Each robot has two hub motors, and one part must close either end of them: four a robot, 8,000 a year. Depths count inward from the cover's outer face.

- Rim: 128 mm outside, 110 mm register bore, end face at 4 mm. Six M4 screws of an outer cap pass into it at radius 59.
- Bearing: 42 x 12 mm, from 7.5 to 19.5 mm. Outside it, at the inner end, sits a 35 x 7 mm shaft seal.
- At the outer end, an encoder ring of 52 mm bore sits round the bearing housing, from 13.5 to 19.5 mm. The motor lies round it: windings from 5 mm inward, between radius 36 and 46.5; rotor from 8 mm, beyond radius 50; core from 9 mm, between radius 33 and 49.5.
- At the inner end, a brake disc of 55 mm bore lies from 7 to 10.5 mm, with six slots 4 mm wide out to radius 31.8. It must turn with the cover and slide freely. The brake's fixed flange begins at 4.5 mm, from radius 33.5 to 49.

The wheel arm passes 2 mm from the outer face. Loads are 770 N on the bearing and 16 N m from the brake.

One casting with the features of both ends saves a second die, and 8,000 pieces a year suit die-casting in A380. Idle features at either end cost little.

What must run true is turned: a 3 mm spigot that centres the cover in the rim, the bearing seat and the seal bore are cut in one set-up, so bearing and rim share an axis. The boss round the bearing is turned to 51.95 mm for the encoder ring.

The brake's flange limits the web. At 3.5 mm it leaves 1 mm of air.

Six cast dogs, 4 mm wide, reach radius 31.5 and drive the brake disc. If one alone took the 16 N m, it would carry about 540 N, some 20 MPa in shear at its root. They stand on both web and boss.

Six M3 screws hold the cover, between the six 4.5 mm holes for the cap. Their heads are countersunk, because the arm passes only 2 mm away.

CAD program (CadQuery, mm):

```python
"""Hub cover. Its outer face lies at z = 0: seal bore, then the bearing's seat; a spigot centres it in the rim."""

import cadquery as cq

CLEAR = {3: 3.4, 4: 4.5, 5: 5.5, 6: 6.6, 8: 9}
SUNK = {3: 6.8, 4: 9, 6: 13.5}  # countersinks for ISO 10642
RIM_D = 128
RIM_BORE = 110
HUB_SCREW_R = 59
HUB_SCREWS = 6
FLANGE_T, SPIGOT_H, ENCODER_BORE, HUB_BOSS_H = 4, 3, 52, 19.5
BEARING_D = 42
BEARING_W = 12
SEAL_D = 35
DOG_W, DOG_R, DOG_H, DOGS = 4, 31.5, 10.5, 6  # cast on the hub cover, they turn the brake's disc

SPIGOT_D, HUB_BOSS_D, BEARING_SEAT = RIM_BORE - 0.04, ENCODER_BORE - 0.05, BEARING_D - 0.02  # the bearing's seat is N7
WEB_T, ENCODER_SEAT = 3.5, 6


def hub_cover_web():
    """The face that stays as cast, from inside the spigot to the boss."""
    return [
        (SPIGOT_D / 2 - 3, FLANGE_T + SPIGOT_H),
        (SPIGOT_D / 2 - 4.5, WEB_T),
        (HUB_BOSS_D / 2 + 3, WEB_T),
        (HUB_BOSS_D / 2 + 1.2, WEB_T + 1.8),
        (HUB_BOSS_D / 2 + 0.8, HUB_BOSS_H - ENCODER_SEAT),
    ]


def brake_dogs():
    root = HUB_BOSS_D / 2 - 2
    outline = cq.Sketch().rect(DOG_R - root, DOG_W).vertices().fillet(1)
    dog = (
        cq.Workplane("XY", origin=((DOG_R + root) / 2, 0, WEB_T - 0.5))
        .placeSketch(outline)
        .extrude(DOG_H - WEB_T + 0.5, taper=1.5)
        .faces(">Z")
        .edges()
        .chamfer(0.6)
    )
    return [dog.rotate((0, 0, 0), (0, 0, 1), 360 * k / DOGS) for k in range(DOGS)]


rim, spigot, boss, seat, shoulder = RIM_D / 2, SPIGOT_D / 2, HUB_BOSS_D / 2, BEARING_SEAT / 2, HUB_BOSS_H - BEARING_W
profile = [
    (SEAL_D / 2, 0.5),
    (SEAL_D / 2 + 0.5, 0),
    (rim - 0.5, 0),
    (rim, 0.5),
    (rim, FLANGE_T),
    (spigot, FLANGE_T),
    (spigot, FLANGE_T + SPIGOT_H - 0.5),
    (spigot - 0.5, FLANGE_T + SPIGOT_H),
    *hub_cover_web(),
    (boss, HUB_BOSS_H - ENCODER_SEAT),
    (boss, HUB_BOSS_H - 0.5),
    (boss - 0.5, HUB_BOSS_H),
    (seat + 0.5, HUB_BOSS_H),
    (seat, HUB_BOSS_H - 0.5),
    (seat, shoulder),
    (SEAL_D / 2, shoulder),
]
cover = cq.Workplane("XZ").polyline(profile).close().revolve(360, (0, 0, 0), (0, 1, 0))
for dog in brake_dogs():
    cover = cover.union(dog)

# M4 for the cap; between them, countersunk M3 for the covers
cover = (
    cover.faces("<Z")
    .workplane(origin=(0, 0, 0))
    .polarArray(HUB_SCREW_R, 0, 360, HUB_SCREWS)
    .hole(CLEAR[4])
    .faces("<Z")
    .workplane(origin=(0, 0, 0))
    .polarArray(HUB_SCREW_R, 180 / HUB_SCREWS, 360, HUB_SCREWS)
    .cskHole(CLEAR[3], SUNK[3], 90)
)

result = cover
```
